The rover looks round with an ultrasonic sensor, and this piece is its face and neck. It stands upright in a 9 x 3 mm slot through a 3 mm foot, which turns 90 degrees each way. The slot is 5.6 mm ahead of the turning axis. Ribs on its four sides stand 0.1 mm into it and grip what is pressed in.

Heights are from the foot's top. The sensor has two cans, 16 mm in diameter and 26 mm apart, on a 45 x 20 mm board that lies against the back of this piece. Between the cans, a crystal reaches 9.3 mm above their centre line and solder joints 9.6 mm below it. The sensor's plug hangs to 24 mm below that line, and its wires need room to bend.

Behind the head is a controller board: its edge is 11 mm behind the axis, and its parts reach up to 9.4 mm. Pupils must be able to take the sensor out by hand. 2,000 a year.

The plug decides the height. It hangs 24 mm below the cans, and its wires must bend above the foot. I set the cans' line at 38.3 mm, which leaves 14.3 mm between plug and foot. The face then swings well above the controller's parts.

Below, the neck is only 12.5 mm wide. Its corners then turn on a radius of 9.5 mm and pass the controller's edge, 11 mm away. Radii of 8 mm join it to the 49 x 26.5 mm face, and a 9 mm tab goes down into the foot.

The cans are held without fasteners. Their holes are 15.8 mm, 0.2 mm under size, and a 1.5 mm slit through the top edge lets the two halves spring apart. An opening 25 x 19.4 mm runs into both holes and clears crystal and solder, so that the sensor's board lies flat. Each can is then gripped round its outer half.

The piece is laser-cut from 3 mm MDF, to suit the foot's slot.

The part in OpenSCAD (millimetres):

```openscad
// Head, drawn flat with its back at z = 0. Heights run along y from the floor under the rover; the foot's top is at y = 95.4.

$fn = 96;

THICK = 3;
NIB = 0.1;
EAR_H = 9.6;
TOP_H = 6.2;
NOSE_H = 3.2;
AXLE_GAP = 0.4;  // between the servo that turns the foot and the shoulder on its axle
SERVO_H = EAR_H + TOP_H + NOSE_H;
DECK_TOP = 73;
FOOT_Z = DECK_TOP + SERVO_H + AXLE_GAP;
NECK_W = 12.5;
NECK_TAB = 9;
NECK_R = 8;
HEAD_W = 49;
HEAD_H = 26.5;
HEAD_TOP = 146;
HEAD_R = 5;
EYE_Z = 133.7;
EYE_D = 16;
EYE_PITCH = 26;
FACE_W = 25;
FACE_H = 19.4;
FACE_SLIT = 1.5;
FACE_BEVEL = 1.5;
SLIT_R = 1.5;
eps = 0.01;

// A rectangle between its four edges.
module span(x0, x1, y0, y1, r = 0) {
    offset(r = r) offset(delta = -r)
        translate([x0, y0]) square([x1 - x0, y1 - y0]);
}

chin = HEAD_TOP - HEAD_H;

module outline() {
    // rounds the inner corners between neck and chin
    offset(r = -NECK_R) offset(delta = NECK_R) {
        span(-HEAD_W / 2, HEAD_W / 2, chin, HEAD_TOP, r = HEAD_R);
        span(-NECK_W / 2, NECK_W / 2, FOOT_Z + THICK, chin + eps);
    }
    span(-NECK_TAB / 2, NECK_TAB / 2, FOOT_Z, FOOT_Z + THICK + eps);
}

module face() {
    x = FACE_W / 2;
    y = FACE_H / 2;
    b = FACE_BEVEL;
    polygon([
        [x - b, y], [x, y - b], [x, b - y], [x - b, -y],
        [b - x, -y], [-x, b - y], [-x, y - b], [b - x, y]
    ]);
    for (side = [-1, 1])
        translate([side * EYE_PITCH / 2, 0]) circle(EYE_D / 2 - NIB);
}

// The slit, flared at the top to round its two corners.
module slit() {
    flare = FACE_SLIT / 2 + SLIT_R;
    span(-FACE_SLIT / 2, FACE_SLIT / 2, EYE_Z, HEAD_TOP + eps);
    difference() {
        span(-flare, flare, HEAD_TOP - SLIT_R, HEAD_TOP + eps);
        for (side = [-1, 1])
            translate([side * flare, HEAD_TOP - SLIT_R]) circle(SLIT_R);
    }
}

linear_extrude(THICK)
    difference() {
        outline();
        translate([0, EYE_Z]) face();
        slit();  // lets the two halves spring round the sensor
    }
```
